- Job: a hand-turned catch that keeps a drone's folding arm up while it stands on the ground. A quarter turn anticlockwise from above frees it.
- Datum: the lock's upright axis, with z = 0 on a 2 mm plate; x points out along the arm.
- Pivot: a fixed 9 mm post. Its 12 mm flange starts at z = 9, with a wave spring under it, 2 mm high as fitted.
- Catch: an upright 6 mm steel pin on the arm, at x = 23 when home, its top at z = 8.5. It may start 0.7 mm further out and must be drawn in.
- The plate has an arc slot, 6.5 mm wide at 14 mm radius, from the -x side through 90 degrees. It has 2.5 mm detent holes at 12.5 mm radius, at 0 and 90 degrees, for an M6 x 14 ball plunger.
- Screw heads 1.7 mm high lie in the swing. Beyond x = 16 the arm's root lies under the nose, up to 2.1 mm above the plate.
- Load: about 1 kN outward from the pin.
- Outdoors; 160 a year.

The pin has to be pulled in and then held, so the lock is a cam. The outer wall of its groove closes in from about 26.8 mm radius at the lock's side to 26 mm near its middle. That is a slope of about 5 degrees, which friction holds.

I mill it from aluminium 6061-T6, and 160 a year do not pay for a mould. Cam, bore, foot and stop peg are cut from below in one clamping, which keeps the cam true to the pivot for so short a draw; the tapered sides, the finger recess and the plunger's hole follow from above. It is anodised for the outdoors. It weighs about 45 g, against 16 g in sintered PA12.

The pin bears on 5 mm of wall height, but its 3 mm radius touches the 26 mm wall only along a strip, about 1.3 mm wide in nylon with a modulus of 1,700 MPa: 1,000 N / (1.3 x 5 mm) = about 150 MPa. The nose reaches out to 36 mm, 10 mm beyond the wall, which backs the wall but does not widen the strip.

PA12 would miss this load: it yields at about 48 MPa, a third of that pressure, and the pin would dent the wall and give the arm play. In aluminium the pin beds in until the strip bears it at about three times the yield of 276 MPa, or 830 MPa. The strip is then 1,000 N / (830 MPa x 5 mm) = 0.24 mm wide, and the mark 0.24² / (8 x 3 mm) = about 0.002 mm deep, which gives the arm no play to speak of.

The body rides 3.5 mm above the plate on a 16 mm foot and passes over the screw heads. A 6 mm peg runs in the arc slot and stops at its ends. The plunger's hole is drilled 5 mm and tapped M6, and thread locker keeps the plunger from turning.

The part in CadQuery (millimetres):

```python
"""Arm lock, milled from aluminium 6061-T6. Origin on the plate. As it shuts, the outer wall of its groove draws the arm's catch pin in, and its ball clicks home."""

import math
import cadquery as cq

FLANGE_GAP = 0.3  # all round the post's flange
PLATE = 2
HUB_R = 165
BOSS_R = 5
FOLD_R = HUB_R + BOSS_R
CATCH_X = 2
CATCH_D = 6
LOCK_R = 149
LOCK_TAIL, LOCK_NOSE, LOCK_H = 20, 36, 23
LOCK_LIFT = 3.5  # it swings over the plate's screw heads
LOCK_GROOVE_R, LOCK_GROOVE_H = 19, 9.5  # the inner wall of the groove that takes the catch pin
CAM_R = FOLD_R + CATCH_X + CATCH_D / 2 - LOCK_R  # its outer wall, which holds the arm's pin in
CAM_DWELL, CAM_ENTRY, CAM_DRAW = 4, 30, 1  # the curve closes in by 1 mm between these angles, 0.8 mm of it within the lock's width, on a ramp of 5 degrees that locks itself
DETENT_R = 12.5
PLUNGER_PILOT = 5  # tapped M6
LOCK_PEG_R, LOCK_PEG_D = 14, 6
LOCK_POST_D = 9
LOCK_POST_H = 11
LOCK_FLANGE_D = 12
WAVE_SPRING_H = 2  # as fitted, well clear of solid
LOCK_SEAT = LOCK_POST_H - PLATE - WAVE_SPRING_H


def polar(radius, angle, about=(0, 0)):
    return about[0] + radius * math.cos(math.radians(angle)), about[1] + radius * math.sin(math.radians(angle))


plans = []
for z, tail, nose in ((LOCK_LIFT, 9, 11.5), (LOCK_H, 8, 9.5)):
    plan = (
        cq.Sketch()
        .polygon([(-LOCK_TAIL, -tail), (LOCK_NOSE, -nose), (LOCK_NOSE, nose), (-LOCK_TAIL, tail), (-LOCK_TAIL, -tail)])
        .vertices()
        .fillet(5)
        .reset()
    )
    plans.append(plan.moved(cq.Location(cq.Vector(0, 0, z))))

boss = cq.Workplane("XY").circle(8).extrude(LOCK_LIFT)
peg = (
    cq.Workplane("XY", origin=(-LOCK_PEG_R, 0, LOCK_LIFT))
    .circle(LOCK_PEG_D / 2)
    .extrude(-(LOCK_LIFT + PLATE - 0.5))
)

past, shut, entry, mouth = polar(CAM_R, CAM_ENTRY), polar(CAM_R, -CAM_DWELL), polar(CAM_R + CAM_DRAW, -CAM_ENTRY), polar(LOCK_GROOVE_R, -2 * CAM_ENTRY)
groove = (
    cq.Workplane("XY")
    .moveTo(*past)
    .threePointArc(polar(CAM_R, (CAM_ENTRY - CAM_DWELL) / 2), shut)
    .threePointArc(polar(CAM_R + CAM_DRAW / 2, -(CAM_DWELL + CAM_ENTRY) / 2), entry)
    .lineTo(*mouth)
    .threePointArc((LOCK_GROOVE_R, 0), (mouth[0], -mouth[1]))
    .close()
    .extrude(LOCK_GROOVE_H)
)

# finger recess
recess = cq.Workplane("XY", origin=(0, 0, LOCK_H)).slot2D(2 * DETENT_R + 7, 7).extrude(-7)

lock = (
    cq.Workplane("XY")
    .placeSketch(*plans)
    .loft()
    .union(boss)
    .union(peg)
    .cut(groove)
    .cut(recess)
    .copyWorkplane(cq.Workplane("XY", origin=(0, 0, LOCK_H)))
    .pushPoints([(0, 0)])
    .cboreHole(LOCK_POST_D, LOCK_FLANGE_D + 2 * FLANGE_GAP, LOCK_H - LOCK_SEAT)
    .pushPoints([(DETENT_R, 0)])
    .hole(PLUNGER_PILOT)  # the plunger is set in thread locker, which keeps it from turning
)

result = lock
```
